At a robot's elbow a servo is held fast to the forearm while a levelling crank turns freely round it; this part carries both. From the forearm's milled face (z = 0), eight M8 threads lie on a 176 mm circle, the first at 22.5°; an 8 mm dowel stands 10 mm out at (88, 0), and a 130.04 mm spigot 10 mm out on the axis. Two sealed bearings of 200 x 250 x 24 mm fill z = 0 to 48. Their inner rings, 217.5 mm across outside, must be clamped, and the crank leaves a 216 mm bore beyond them. The servo weighs 10.5 kg and sits at z = 64, with a 130 mm pilot 6 mm long and four M10 screws on 165 mm at 45°. The crank's links load the bearings with about 2 kN. Yearly need: 300.

Servo, bearings and forearm must share one axis, so this is a turned ring whose journal, foot and bore are cut in one chucking. It moves with the arm, hence aluminium 6061, from heavy tube.

One 130 mm bore runs right through. The forearm's spigot grips its foot and the servo's pilot enters its head, so the spigot centres both hub and motor.

The journal is 200.03 mm, a light press for the inner rings. It starts 0.8 mm above the forearm's face, so the eight screws squeeze the rings between face and head and not the hub itself. The head is 212 mm across and 16 mm thick: it covers 6 mm of the ring and clears the crank's bore by 2 mm all round.

The M8 heads are sunk 9 mm, below the servo's face. The M10 threads are 22 mm deep, 2.2 diameters, because they are cut in aluminium. The dowel's hole has 0.3 mm of play, as it only sets the angle.

CAD program (CadQuery, mm):

```python
"""Crank hub."""

from math import cos, radians, sin
import cadquery as cq


def polar(r, angle, about=(0, 0)):
    return about[0] + r * cos(radians(angle)), about[1] + r * sin(radians(angle))


def circle_of(count, d, first=0, about=(0, 0)):
    return [polar(d / 2, first + 360 * k / count, about) for k in range(count)]


LEAD = 0.5
PITCH = {3: 0.5, 4: 0.7, 5: 0.8, 6: 1, 8: 1.25, 10: 1.5, 12: 1.75, 16: 2}
CORE = {m: round(m - pitch, 1) for m, pitch in PITCH.items()}  # tap drills
CLEAR = {3: 3.4, 4: 4.5, 5: 5.5, 6: 6.6, 8: 9, 10: 11, 12: 13.5, 16: 17.5}
HEAD = {3: 5.5, 4: 7, 5: 8.5, 6: 10, 8: 13, 10: 16, 12: 18, 16: 24}  # ISO 4762
P7 = 0.03
DOWEL_D, DOWEL_DEEP, DOWEL_PLAY = 8, 10, 0.3  # the forearm's spigot centres the hub, the dowel only clocks it
SERVO_2KW = dict(pilot=130, m=10, holes=circle_of(4, 165, 45))
CRANK_FAR = 60
CRANK_BRG, CLAMP_GAP = (200, 250, 24), 0.8  # 61840-2RS; the hub stops short of the forearm's face by this gap, so that its screws clamp the inner rings
HUB_HEAD, HUB_HEAD_T, HUB_SCREWS, HUB_SINK = 212, 16, circle_of(8, 176, 22.5), 9
HUB_DOWEL = (88, 0)
J3_PAD = CRANK_FAR + 2 * CRANK_BRG[2] + HUB_HEAD_T


def spun(*corners):
    """A body of revolution about z, through corners given as (diameter, z)."""
    return (
        cq.Workplane("XZ")
        .polyline([(d / 2, z) for d, z in corners])
        .close()
        .revolve(360, (0, 0, 0), (0, 1, 0))
    )


HUB_L = J3_PAD - CRANK_FAR


def hub_profile():
    journal, neck = CRANK_BRG[0] + P7, HUB_L - HUB_HEAD_T
    return [(journal - 2, CLAMP_GAP), (journal, CLAMP_GAP + 1), (journal, neck), (HUB_HEAD, neck), (HUB_HEAD, HUB_L - 1), (HUB_HEAD - 2, HUB_L)]


def pilot_profile():
    """The pilot bore with a 45 degree lead at each mouth, from the top down."""
    d = SERVO_2KW["pilot"]
    return [(d + 2 * LEAD, HUB_L), (d, HUB_L - LEAD), (d, CLAMP_GAP + LEAD), (d + 2 * LEAD, CLAMP_GAP)]


hub = spun(*hub_profile(), *pilot_profile())

hub = (
    hub.faces("<Z")
    .workplane(origin=(0, 0, 0))
    .pushPoints([HUB_DOWEL])
    .hole(DOWEL_D + DOWEL_PLAY, DOWEL_DEEP + 2 - CLAMP_GAP)
)

hub = (
    hub.faces(">Z")
    .workplane(origin=(0, 0, 0))
    .pushPoints(HUB_SCREWS)
    .cboreHole(CLEAR[8], HEAD[8] + 2, HUB_SINK)
)

# blind threads; the core hole runs three pitches further
M = SERVO_2KW["m"]
hub = (
    hub.faces(">Z")
    .workplane(origin=(0, 0, 0))
    .pushPoints(SERVO_2KW["holes"])
    .cboreHole(CORE[M], M, 22, 22 + 3 * PITCH[M])
)

result = hub
```
